- Closes one end of an incubator's inner chamber, gas-tight and watertight. Left and right ends are alike.
- Mates with a wrap of 1 mm stainless 304 sheet that forms floor, back and ceiling: 667 mm deep and 1,745 mm high outside, with its two back corners bent to a 2 mm outer radius.
- A front frame of the same sheet closes the fourth edge.
- An access port passes through, centred 333 mm behind the front edge and 1,210 mm above the bottom. Its bought lip grommet needs a 76 mm hole and has a 1 mm groove.
- Water stands up to 34 mm deep against the bottom. Chamber pressure stays below 200 Pa.
- Wet air to 60 °C; wiped with 70% ethanol.
- Two per cabinet, 800 a year.

Both neighbours and the water point to 304 sheet: it welds to the wrap with the same filler and stands condensate and ethanol. The grommet's groove sets 1 mm. That is ample for the load: 34 mm of water and the chamber's 200 Pa together press with only about 530 Pa at the floor. Higher up the 200 Pa acts alone. Even with edges free to turn, it bends the 667 mm wide sheet to no more than 0.75 × 0.0002 × (667 / 1)² = 67 MPa, a third of 304's yield of about 205 MPa.

I keep the part flat. It covers the wrap's cut edges, so its outline is the wrap's outside, 667 × 1,745 mm, and the weld runs along an outside edge that a torch can reach. The two back corners are rounded to 2 mm to follow the bends; square ones would stand proud of the joint.

The only opening is the 76 mm port hole. With no bends, one laser-cut blank serves both ends. It is passivated after welding.

CAD program (CadQuery, mm):

```python
"""Liner side, drawn at its depth and height in the cabinet, but centred on X = 0.

Y runs back from the cabinet's front face and Z up from the floor:
the sheet's front edge is at Y = 20 and its bottom at Z = 125.
"""

import cadquery as cq

PORT_Z = 1335
PORT_GROMMET = (60, 76, 84)  # bore, groove, lips
LINER_T = 1
LINER_Y = (20, 687)
LINER_Z = (125, 1870)
BACK_WALL = LINER_Y[1] - LINER_T
MID_Y = (LINER_Y[0] + BACK_WALL) / 2

result = (
    cq.Workplane("XY", origin=(0, LINER_Y[0], LINER_Z[0]))
    .box(
        LINER_T,
        LINER_Y[1] - LINER_Y[0],
        LINER_Z[1] - LINER_Z[0],
        centered=(True, False, False),
    )
    .edges("|X and >Y")
    .fillet(2 * LINER_T)
    .faces(">X")
    .workplane(origin=(0, MID_Y, PORT_Z))
    .hole(PORT_GROMMET[1])
)
```
